Ten small thrust rollers must keep their distance round a threaded head as they orbit it. Design the ring that spaces them; one goes at each end, so 1,000 a year.

The roller axes lie on a 19.2 mm circle, equally spaced. Their journals are 1.97 mm across and 2.3 long, and start at the rollers' end faces (z 0). At one end of the head a clip stands at z 2.6, or 2.65 when it sits outermost in its groove; at the other a plastic spacer stands at z 2.6. Inside is the toothed head, 14.9 mm across, over which the ring has to slip in assembly; outside, the nut's thread leaves 23.5 mm. The ring turns at 1,400 rpm against the head while the journals spin in it at 4,200. Thrust doesn't pass through it: the threads carry that and also fix where the rollers run. It lives in grease.

The ring only spaces the rollers, so it must not fight the threads over where they run. I make the ten holes 2.1 mm, which leaves the 1.97 mm journals 0.13 mm of play.

The journals rub fast in these holes, and there is no room for bushes. So the ring is bearing steel, turned, drilled and reamed, then hardened, with its faces ground. At 2.4 mm thick it has 0.2 mm of end play at the spacer and up to 0.25 at the clip, and it always covers at least 2.05 of the journals' 2.3 mm.

The 15 mm bore slips over the 14.9 mm head and is centred by it. The outside is 23 mm, 0.25 mm clear of the nut all round. That leaves 1.05 mm of metal inside the holes and 0.85 outside them, enough for a piece without thrust. Both faces are alike, with 0.2 mm chamfers, so it can't be fitted the wrong way round.

The model, in build123d:

```python
"""Carrier."""

from build123d import *

STARTS = 3
ROLLERS = 10
MODULE = 0.3
ROLLER_TEETH = 16
ROLLER_D = MODULE * ROLLER_TEETH
HEAD_D = STARTS * ROLLER_D
ORBIT_D = HEAD_D + ROLLER_D
CARRIER_T = 2.4
CARRIER_BORE = 15
CARRIER_D = 23
CARRIER_HOLE = 2.1  # the flanks locate the rollers; the hardened carriers only space them
CARRIER = (
    [(CARRIER_D, 0, 0.2), (CARRIER_D, CARRIER_T, 0.2)],
    [(CARRIER_BORE, 0, 0.2), (CARRIER_BORE, CARRIER_T, 0.2)])
STANDING = (Align.CENTER, Align.CENTER, Align.MIN)


def corners(outlines, zero=0):
    """The half section as (radius, z), with its chamfers cut."""
    ring = outlines[0] + outlines[1][::-1]
    points = [Vector(d / 2, z - zero) for d, z, *_ in ring]
    cut = []
    for k, (point, corner) in enumerate(zip(points, ring)):
        sides = (points[k - 1], points[(k + 1) % len(points)])
        cut += [point + (side - point).normalized() * corner[2] for side in sides] if len(corner) > 2 else [point]
    return [(p.X, p.Y) for p in cut]


def half_section(outlines, zero=0):
    with BuildSketch(Plane.XZ) as sketch:
        Polygon(*corners(outlines, zero), align=None)
    return sketch.sketch


with BuildPart() as part:
    revolve(half_section(CARRIER), Axis.Z)
    with PolarLocations(ORBIT_D / 2, ROLLERS):
        Cylinder(CARRIER_HOLE / 2, CARRIER_T, align=STANDING, mode=Mode.SUBTRACT)

result = part.part
```
